Where the stainless push rod of a steering actuator leaves its aluminium end cap, something must guide it. The rod measures 13.92 mm and slides 93 mm at about 6 mm/s with side loads under 50 N; the cap has an 18 mm seat, open toward the actuator's inside and 12 mm deep to a shoulder, which lies 1.5 mm before the wiper that keeps out sand, and eight guides a year are needed.

Slow sliding with a small side load needs no more than a plain sleeve. Phosphor bronze runs well on stainless steel, while the aluminium cap itself would soon gall.

The bore is 14 mm, which leaves the rod 0.08 mm of play, or about 0.05 mm once the sleeve is pressed in. A length of 12 mm fills the seat ahead of the wiper. At 50 N the pressure is only 0.3 MPa, so wear will come from dust that gets past the wiper.

The outside is 18.05 mm, an interference of 0.05 mm in the cap's seat, so no screw or glue is needed. I turn seat and bore in one chucking to keep the 2 mm wall even. Chamfers of 0.4 mm on all edges help the sleeve into its seat and the rod into the sleeve.

CAD program (CadQuery, mm):

```python
"""Rod guide."""

import cadquery as cq

PRESS = 0.05
ROD_D = 14
GUIDE_D = 18
GUIDE_L = 12

result = (
    cq.Workplane("XY")
    .circle((GUIDE_D + PRESS) / 2)
    .circle(ROD_D / 2)
    .extrude(GUIDE_L)
    .edges("%CIRCLE")
    .chamfer(0.4)
)
```
